Two posts on a vehicle's frame keep its lifting deck from swaying. Design the post. Heights are from the top of the shelf it stands on.

- Shelf: 10 mm plate with a 34.4 mm hole; the post is welded to it.
- A column, 24.7 mm diameter, hangs from the deck and slides in the post. Its foot is at 30 with the deck down and at 90 with it up.
- It runs in a flanged bush, 25 × 28 × 21.5 mm, flange 35 × 1.5 mm, pressed into the post's top.
- The column's mounting has its underside at 148 with the deck down, and can sink 4 mm further.
- Side load at the bush: 1.3 kN.
- On one post, two M8 × 1 proximity sensors must see the column's foot 7 mm before each end of its travel.
- 600 a year, indoors.

A round post with one bush is a turned part, and S235 is enough. The load acts about 132 mm above the shelf, so the foot sees 172 N m. A section of 40 mm outside and 27 mm inside turns that into 34 MPa.

The post is 141.5 mm tall. With the bush's flange it ends at 143, which leaves 5 mm under the column's mounting for the 4 mm it may sink. The bush's seat is 28 mm in diameter and 21 mm deep, with a 1.5 mm chamfer at its mouth for the bend under the flange. Below it the 27 mm bore clears the column.

A spigot, 34 mm in diameter and 8 mm long, centres the post in the shelf. The sensor holes lie at 37 and 83, through one wall, whose 6.5 mm gives them thread. Both posts get the holes, so there is only one part to stock.

The model, in CadQuery:

```python
"""Guide sleeve."""

import cadquery as cq

HEIGHT = 340
STROKE = 60
HOOD_TOP = HEIGHT - 4
HOOD_WALL = 4
HOOD_PAD = (70, 420, 8)
DECK_T, DECK_TOP = 3, HOOD_TOP - HOOD_WALL - HOOD_PAD[2]
FRAME_T = 20
FRAME_Z = DECK_TOP - DECK_T - FRAME_T
COLUMN_SEAT = (42, 10)
COLUMN_FACE = (30, 2)
COLUMN_TOP = FRAME_Z - COLUMN_SEAT[1] + COLUMN_FACE[1]
SHELF_Z = 133
SHELF_T = 10
SHELF_TOP = SHELF_Z + SHELF_T
BUSH_FLANGE_T = 1.5
GUIDE_OD = 40
GUIDE_ID = 27
GUIDE_SEAT = 21
GUIDE_SPIGOT = (34, 8)
COLUMN_L = 120
GUIDE_BUSH_OD = 28
OVERTRAVEL = 5  # wheels that drop into a hollow lower the deck by 4; at 5 the column's mounting lands on the bush
GUIDE_L = FRAME_Z - COLUMN_SEAT[1] - OVERTRAVEL - BUSH_FLANGE_T - SHELF_TOP
SENSORS_Z = (COLUMN_TOP - COLUMN_L + 7, COLUMN_TOP - COLUMN_L + STROKE - 7)  # 7 before each end of the column's travel


def half_section(points):
    """The face between points (diameter, z), to be revolved about z."""
    return cq.Workplane("XZ").polyline([(d / 2, z) for d, z in points]).close()


spigot, low = GUIDE_SPIGOT[0], -GUIDE_SPIGOT[1]
sleeve = half_section([
    (GUIDE_ID, low),
    (spigot - 2, low),
    (spigot, low + 1),
    (spigot, 0),
    (GUIDE_OD, 0),
    (GUIDE_OD, GUIDE_L),
    (GUIDE_BUSH_OD + 2 * BUSH_FLANGE_T, GUIDE_L),
    (GUIDE_BUSH_OD, GUIDE_L - BUSH_FLANGE_T),
    (GUIDE_BUSH_OD, GUIDE_L - GUIDE_SEAT),
    (GUIDE_ID, GUIDE_L - GUIDE_SEAT),
]).revolve(360, (0, 0, 0), (0, 1, 0))

# M8 x 1 for the proximity sensors; on one of the two posts they stay empty
sensors = (
    cq.Workplane("XZ")
    .pushPoints([(0, z - SHELF_TOP) for z in SENSORS_Z])
    .circle(8 / 2)
    .extrude(-GUIDE_OD)
)
sleeve = sleeve.cut(sensors)

result = sleeve
```
